The fixed core of a drone's outrunner motor holds the stator and both shaft bearings, and bolts to the arm's mount. Heights count from the mount's face. The stator has a 24 mm bore and is glued on with its stack from 6 to 21 mm; its windings reach down to 3.5 mm, from 20 mm radius outward. Two 8 x 19 x 6 mm bearings, with an 11 mm spacer between their outer rings, stand from -2 to 21 mm. The rotating bell, 70 mm across, starts at 3 mm. The mount offers a 22 mm seat 2.1 mm deep, four M4 screws on a 30 mm circle at 45 degrees, and a 9 mm lead hole 25 mm outboard; it is 41 mm wide. Rotor lift pulls the bearings up with 120 N, torque peaks at 3.7 N m, and the windings need cooling air. Yearly: 1,800.

Stator, bearings and mount must share one axis, so this is a turned piece in 6061 that also carries heat away from the stator.

The bearing bore is 18.99 mm, a light press on the outer rings. It is open from below and ends at 21 mm under a lip with a 16.5 mm hole. Lift pushes the upper ring against that lip: 120 N over about 90 mm² of shear area is 1.3 MPa. The boss round it leaves a 2.5 mm wall under the stator.

A 38 mm shoulder, 6 mm high, sets the stator's height and stays 1 mm inside the windings. It also gives the four M4 threads their depth. The 22 mm spigot below centres the motor on its mount.

The 68 mm disc is 2 mm thick and runs 1 mm under the bell. Six 9 mm holes let air in beside the mount, and a seventh passes the phase leads.

The model, in CadQuery:

```python
"""Motor base."""

import math
import cadquery as cq

LEAD_IN = 0.5
FINE_LEAD = 0.3
PHASE_X = 25
BASE_D, BASE_T, BASE_HUB_D, BASE_HUB_H, BOSS_D, BOSS_H, SPIGOT_D, SPIGOT_H, LIP_D = 68, 2, 38, 6, 24, 22.5, 22, 2, 16.5
MOTOR_PCD = 30
VENT_D, VENT_R, VENT_ANGLES = 9, 27, (65, 90, 115)  # air comes in on both sides of the mount
BEARING_D = 19
BEARING_W = 6
SPACER_L = 11
BEARING_Z = (-SPIGOT_H, -SPIGOT_H + BEARING_W + SPACER_L)


def polar(r, angle, across=0):
    """The point r out along that angle, and across it to the left."""
    c, s = math.cos(math.radians(angle)), math.sin(math.radians(angle))
    return (r * c - across * s, r * s + across * c)


def half_section(points):
    """A turned piece's section from (radius, z) points."""
    return cq.Workplane("XZ").polyline(points).close()


MOTOR_SCREWS = [polar(MOTOR_PCD / 2, a) for a in (45, 135, 225, 315)]
VENTS = [(PHASE_X, 0), *[polar(VENT_R, s * a) for s in (1, -1) for a in VENT_ANGLES]]  # the first is for the leads
BEARING_TOP, BEARING_SEAT_R = BEARING_Z[1] + BEARING_W, (BEARING_D - 0.01) / 2  # M7 for the outer rings
SPIGOT_R = SPIGOT_D / 2 - 0.02
BOSS_R = BOSS_D / 2 - 0.02

base = half_section([
    (BEARING_SEAT_R, FINE_LEAD - SPIGOT_H), (BEARING_SEAT_R + FINE_LEAD, -SPIGOT_H),
    (SPIGOT_R, -SPIGOT_H), (SPIGOT_R, 0),
    (BASE_D / 2, 0), (BASE_D / 2, BASE_T),
    (BASE_HUB_D / 2, BASE_T), (BASE_HUB_D / 2, BASE_HUB_H),
    (BOSS_R, BASE_HUB_H), (BOSS_R, BOSS_H - LEAD_IN), (BOSS_R - LEAD_IN, BOSS_H),
    (LIP_D / 2, BOSS_H), (LIP_D / 2, BEARING_TOP), (BEARING_SEAT_R, BEARING_TOP),
]).revolve(360, (0, 0, 0), (0, 1, 0))
base = base.cut(cq.Workplane("XY").pushPoints(VENTS).circle(VENT_D / 2).extrude(BASE_T))
base = base.cut(cq.Workplane("XY").pushPoints(MOTOR_SCREWS).circle(2).extrude(BASE_HUB_H))

result = base
```
